Frame of a covered linear axis in a dry indoor cell; 500 a year. x along travel, z up from the underside; mm.
- End plates at x 9 and 322: M5 at y ±33, z 7.
- Rails 15 wide, x 37–243, y ±41, z 14, parallel within 0.02: M4 at x 50/110/170/230.
- Bearing blocks on z 14, taking 9.5 kN blows along x: M6 at (29.5, ±46.5), (276, ±38), (298, ±38); 5 mm pins at (15, ±46.5), (287, ±38).
- Guide blocks sweep x 39.7–242.3 to y ±58 above z 18.3; carriage above z 42.
- Side plates, y ±60: M4 at x 35/264, z 21.5/32.
- Machine below: M6 at x 80/140/200/260, y ±41; 6 mm pins at x 65/215, y 41.
- Switch brackets slide on M3 slot nuts, y −60, z 7.5; three 2 mm leads rise near x 296, y −50.
- Earth: M4, x 308, z 21.5, +y side.

Nearly everything here runs straight along x, so the base is an extrusion in 6063-T6, sawn and then milled where accuracy counts. Rails and bearing blocks share one plane at z 14, cut in one set-up with a 3 mm high shoulder for each rail. That makes the rails parallel without a gauge.

The floor has three voids with 3 mm skins above and below. Rail threads and machine threads lie on the same line but alternate every 30 mm, so neither meets the other.

Walls 5.5 mm thick rise to z 41, just under the carriage, and hold the side plates' threads. The guide blocks would cut 3.5 mm into them, so they are milled down to z 17 from x 39 to 258.

Each side has a slot; the one at −y takes the slot nuts. At the motor end an 8 mm duct breaks into it and is open to the end face, so the leads are laid in, not threaded. The earth thread has a 12 mm spot face, masked to stay bare when the base is anodised.

CAD program (CadQuery, mm):

```python
"""Base."""

import math
import cadquery as cq

MID_X = 140  # carriage centre at mid stroke
PITCH = {3: 0.5, 4: 0.7, 5: 0.8, 6: 1, 12: 1, 16: 1.5}
MOUTH = 0.3  # lead-in of tapped and reamed holes
POINT = 140  # drill point
REAM_STOCK = 0.2
DOWEL_D = 5
DOWEL_PRESS = 0.02
DOWEL_HOLE = DOWEL_D - DOWEL_PRESS
BODY_W = 120
END_T = 9
BASE_L = 313
BASE_X0, BASE_X1 = END_T, END_T + BASE_L
LEDGE_Z = 41  # top of the base walls
SEAT_Z = 14  # rails and both bearing blocks stand on this plane
DECK_Z = 13
SEAT_Y0, SEAT_Y1 = 29, 51
SHOULDER_H = 3  # each rail lies against a shoulder; one cut finishes both, parallel within 0.02
WALL_T, WALL_TOP_T, WALL_TAPER = 5.5, 2.5, 6
VOID_YS, VOID_W, VOID_H, VOID_R = (-18.5, 0, 18.5), 15.5, 7, 1.5
SLOT_Z, SLOT_OPEN, SLOT_LIP, SLOT_W, SLOT_DEEP, SLOT_BEVEL = 7.5, 5.2, 1.8, 8.4, 6.3, 1.2  # slot 5 of the 20 series
BAY_X0, BAY_X1, BAY_Z = 39, 258, 17  # the walls are cut away where the guide blocks pass, right up to the hard stops
DUCT_X, DUCT_Y, DUCT_W, DUCT_Z = 280, -50, 8, 4  # sensor leads rise here from the side slot; open to the end, so that they are laid in
MOUNT_XS, MOUNT_DEEP = (80, 140, 200, 260), 9  # M6 from below
MOUNT_DOWEL_XS, MOUNT_DOWEL_D, MOUNT_DOWEL_DEEP = (65, 215), 6, 8
EARTH_TERMINAL = (308, 21.5)  # M4 in the wall at +y, for the machine's protective conductor
EARTH_SPOT_D, EARTH_SPOT_DEEP = 12, 0.5  # a spot face that is masked for anodising and stays bare
END_SCREW_Y, END_SCREW_Z, END_SCREW_DEEP = 33, 7, 10
RAIL_Y = 41
RAIL_L = 206
RAIL_W = 15
RAIL_PITCH = 60
RAIL_HOLES = 4
RAIL_TAP_DEEP = 8
RAIL_SCREWS = [(MID_X + (k - (RAIL_HOLES - 1) / 2) * RAIL_PITCH, y) for y in (-RAIL_Y, RAIL_Y) for k in range(RAIL_HOLES)]
SIDE_X = 149.5
SIDE_HOLES_L, SIDE_HOLE_ZS = 229, (21.5, 32)
SIDE_HOLES = [(SIDE_X + i * SIDE_HOLES_L / 2, z) for i in (-1, 1) for z in SIDE_HOLE_ZS]
FAR_SCREW_X, FAR_DOWEL_X, FAR_FOOT_Y = 29.5, 15, 46.5  # the screws stand on the side that a blow on the buffers lifts
FIXED_SCREW_XS, FIXED_DOWEL_X, FIXED_FOOT_Y = (276, 298), 287, 38
FOOT_SCREWS = [(x, j * y) for x, y in ((FAR_SCREW_X, FAR_FOOT_Y), *[(x, FIXED_FOOT_Y) for x in FIXED_SCREW_XS]) for j in (-1, 1)]
FOOT_DOWELS = [(x, j * y) for x, y in ((FAR_DOWEL_X, FAR_FOOT_Y), (FIXED_DOWEL_X, FIXED_FOOT_Y)) for j in (-1, 1)]
FOOT_DOWEL_DEEP = 7
TO_PLUS_X, TO_MINUS_X, TO_PLUS_Y, TO_MINUS_Y, DOWN = (0, 90, 0), (0, -90, 0), (-90, 0, 0), (90, 0, 0), (180, 0, 0)  # where a piece's z points


def turned(*outline):
    """A solid of revolution about z, from its (radius, z) outline."""
    return cq.Workplane("XZ").polyline(outline).close().revolve(360, (0, 0, 0), (0, 1, 0))


def both_sides(half):
    """A whole outline from its half at +y."""
    return [*half, *[(-y, z) for y, z in reversed(half)]]


def point_length(d):
    return d / 2 / math.tan(math.radians(POINT / 2))


def core_depth(d, depth):
    """How deep a blind thread is drilled, without the drill's point."""
    return depth + 2 * PITCH[d]


def blind_hole(d, depth, core, drilled):
    return turned((0, 0), (d / 2 + MOUTH, 0), (d / 2, -MOUTH), (d / 2, -depth), (core / 2, -depth), (core / 2, -drilled), (0, -drilled - point_length(core)))


def tapped_hole(d, depth):
    return blind_hole(d, depth, d - PITCH[d], core_depth(d, depth))


def reamed_hole(d, depth):
    return blind_hole(d, depth, round(d - REAM_STOCK, 1), depth + 1)


def through_hole(d, depth, mouth=MOUTH):
    return turned((0, 0), (d / 2 + mouth, 0), (d / 2, -mouth), (d / 2, -depth), (0, -depth))


def on_top(z, points, way=(0, 0, 0)):
    return [cq.Location((x, y, z), way) for x, y in points]


def on_end(x, points, way=TO_PLUS_X):
    return [cq.Location((x, y, z), way) for y, z in points]


def on_side(y, points):
    return [cq.Location((x, y, z), TO_PLUS_Y if y > 0 else TO_MINUS_Y) for x, z in points]


def pair(y, z):
    return [(-y, z), (y, z)]


def placed(hole, places):
    """Copies of a hole's solid, one at each place."""
    return cq.Workplane("XY").pushPoints(places).eachpoint(lambda place: hole.val().moved(place))


def base_outline(stock=0):
    """Section of the base; stock lies on the underside, the seats and the shoulders."""
    side, shoulder = BODY_W / 2, RAIL_Y - RAIL_W / 2 + stock
    lip, floor = side - SLOT_LIP, side - SLOT_DEEP
    slot = [(side, SLOT_OPEN / 2), (lip, SLOT_OPEN / 2), (lip, SLOT_W / 2), (floor + SLOT_BEVEL, SLOT_W / 2), (floor, SLOT_W / 2 - SLOT_BEVEL)]
    return both_sides([
        (side, -stock), *[(y, SLOT_Z - h) for y, h in slot], *[(y, SLOT_Z + h) for y, h in reversed(slot)],
        (side, LEDGE_Z), (side - WALL_TOP_T, LEDGE_Z), (side - WALL_T, LEDGE_Z - WALL_TAPER), (side - WALL_T, SEAT_Z - 0.5),
        (SEAT_Y1, SEAT_Z - 0.5), (SEAT_Y1, SEAT_Z + stock), (shoulder, SEAT_Z + stock), (shoulder, SEAT_Z + SHOULDER_H),
        (SEAT_Y0, SEAT_Z + SHOULDER_H), (SEAT_Y0, DECK_Z)])


base = cq.Workplane("YZ", origin=(BASE_X0, 0, 0)).polyline(base_outline()).close().extrude(BASE_L)

void_section = (
    cq.Sketch()
    .push([(y, DECK_Z / 2) for y in VOID_YS])
    .rect(VOID_W, VOID_H)
    .reset()
    .vertices()
    .fillet(VOID_R)
)
voids = cq.Workplane("YZ", origin=(BASE_X0, 0, 0)).placeSketch(void_section).extrude(BASE_L)

bay = (  # bay for the guide blocks
    cq.Workplane("XY", origin=(BAY_X0, 0, BAY_Z))
    .pushPoints([(0, BODY_W / 2), (0, -BODY_W / 2)])
    .box(BAY_X1 - BAY_X0, 2 * WALL_T + 2, LEDGE_Z, centered=(False, True, False))
)

shoulder_ends = (  # the shoulders end with the rails
    cq.Workplane("XY", origin=(0, 0, SEAT_Z))
    .moveTo(BASE_X0 + BASE_L / 2, 0)
    .rect(BASE_L, 2 * SEAT_Y1)
    .moveTo(MID_X, 0)
    .rect(RAIL_L, 2 * RAIL_Y - RAIL_W)
    .extrude(SHOULDER_H)
)

duct = (
    cq.Workplane("XY", origin=((DUCT_X + BASE_X1) / 2, DUCT_Y, DUCT_Z))
    .slot2D(BASE_X1 - DUCT_X + DUCT_W, DUCT_W)
    .extrude(SEAT_Z)
)

earth_spot = (
    cq.Workplane("XZ", origin=(EARTH_TERMINAL[0], BODY_W / 2, EARTH_TERMINAL[1]))
    .circle(EARTH_SPOT_D / 2)
    .extrude(EARTH_SPOT_DEEP)
)

base = (
    base.cut(voids)
    .cut(bay)
    .cut(shoulder_ends)
    .cut(duct)
    .cut(placed(tapped_hole(4, RAIL_TAP_DEEP), on_top(SEAT_Z, RAIL_SCREWS)))
    .cut(placed(through_hole(6, SEAT_Z), on_top(SEAT_Z, FOOT_SCREWS)))
    .cut(placed(reamed_hole(DOWEL_HOLE, FOOT_DOWEL_DEEP), on_top(SEAT_Z, FOOT_DOWELS)))
    .cut(placed(tapped_hole(6, MOUNT_DEEP), on_top(0, [(x, y) for x in MOUNT_XS for y in (-RAIL_Y, RAIL_Y)], DOWN)))
    .cut(placed(reamed_hole(MOUNT_DOWEL_D, MOUNT_DOWEL_DEEP), on_top(0, [(x, RAIL_Y) for x in MOUNT_DOWEL_XS], DOWN)))
    .cut(placed(tapped_hole(5, END_SCREW_DEEP), [
        *on_end(BASE_X0, pair(END_SCREW_Y, END_SCREW_Z), TO_MINUS_X),
        *on_end(BASE_X1, pair(END_SCREW_Y, END_SCREW_Z))]))
    .cut(earth_spot)
    .cut(placed(through_hole(4, WALL_T), [
        *on_side(-BODY_W / 2, SIDE_HOLES),
        *on_side(BODY_W / 2, SIDE_HOLES),
        *on_side(BODY_W / 2 - EARTH_SPOT_DEEP, [EARTH_TERMINAL])]))
)

result = base
```
